- Holds the front edge of a removable grill plate down; one finger releases it. The plate weighs 0.65 kg and in the lid hangs face down, its rear edge in hooks.
- Datum: middle of the plate's rear edge, rim top; front −y, food side +z.
- Plate: front edge y −226, with a flat catch face at z −4, 3.4 mm deep.
- Mounting: underside of a steel floor at z −31, 3.9 mm hole at x −8, y −203. A plastic boss, 7.5 mm across, backs it from below.
- Room: a slot 13 mm wide, its middle also at x −8, from the plate's edge to y −231.7, open above z −3.5. The facing plate's clip passes 16 mm to the side.
- About 5 N at rest; release below 20 N.
- The plate must snap in when pressed down.
- Hot, greasy, wiped wet. Two per grill: 120,000 a year.

One bent strip can be spring, catch and finger tab together. I use half-hard 304 stainless, 11 mm wide and 0.8 mm thick, which leaves 5 mm to the facing clip.

The foot lies under the floor and, with the plate in, the leg rises 1.6 mm in front of it. The catch then reaches about 2.7 mm over the edge and slopes 15 degrees, so the spring draws the plate down and takes up tolerance. Half the hanging plate, 3.2 N, pushes back with only 3.2 x tan 15° = 0.9 N, against 5 N. Above the catch a ramp lets the plate push the clip aside, and the strip ends in a tab for the finger.

Leg (32 mm) and free foot (21 mm) bend together: 91,500/(32³/3 + 32² x 21) = 2.8 N/mm. Pulling 3 mm adds 8.5 N to the 5 N, so about 14 N. The lower bend then sees 14 x 32/1.17 = 380 MPa, which half-hard strip stands and soft strip would not.

With a square lower bend the catch would only touch the edge and press with 0 N, not 5. So the bend closes by 2.5 degrees more, which sets the free catch 5 x (27³/3 + 27² x 21)/91,500 = 1.2 mm further in, and the plate pushes it back out. The ramp leans in too. With its top corner at y −227.5 when the plate is in, the free ramp's top would come within 0.4 mm of where the plate's edge lands; I put the corner at y −229, which leaves 1.8 mm. The model shows the clip free, so on a model of the plate its catch cuts into the edge.

The model, in CadQuery:

```python
"""Front clip. Leaf spring: a flat catch that slopes 15 degrees and draws the plate down, a lead-in ramp, a thumb tab.

Drawn as it stands free; the plate pushes the catch 1.2 mm out from here, which tilts it from 12 degrees to its 15. y and z are the brief's; x = 0 is the clip's own middle, which lies at the brief's x -8.
"""

from math import hypot
import cadquery as cq

TAPPING_CLEAR = 3.9
PLATE_L = 226
SHELL_Z = -31
STRIP_T = 0.8
CLIP_W = 11
CLIP_SCREW = -203
STRIP_CORNER = 1.5
FREE_LEAN = 2.5  # degrees by which the free clip leans in from its lower bend on
# The middle line's corners with the plate in
CLIP_PATH = [(CLIP_SCREW + 6, SHELL_Z - STRIP_T / 2), (-PLATE_L - 2, SHELL_Z - STRIP_T / 2), (-PLATE_L - 2, -4.1),
             (-PLATE_L + 4.1, -2.5), (-PLATE_L - 3, 1.9), (-PLATE_L - 12.5, 0.5)]
radius = STRIP_T

bend = cq.Vector(0, *CLIP_PATH[1])
leaning = [cq.Vertex.makeVertex(0, y, z).rotate(bend, bend + cq.Vector(1, 0, 0), -FREE_LEAN) for y, z in CLIP_PATH[2:]]
free_path = CLIP_PATH[:2] + [(v.Y, v.Z) for v in leaning]

line = cq.Wire.makePolygon([cq.Vector(0, y, z) for y, z in free_path]).fillet(radius + STRIP_T / 2)
bent = cq.Workplane("XZ", origin=(0, *CLIP_PATH[0])).rect(CLIP_W, STRIP_T).sweep(line)

ends = [free_path[0], free_path[-1]]
bent = (
    bent.edges()
    .filter(lambda e: any(hypot(e.Center().y - y, e.Center().z - z) < 0.01 for y, z in ends))
    .fillet(STRIP_CORNER)
)

hole = (
    cq.Workplane("XY", origin=(0, CLIP_SCREW, SHELL_Z - STRIP_T))
    .circle(TAPPING_CLEAR / 2)
    .extrude(STRIP_T)
)

result = bent.cut(hole)
```
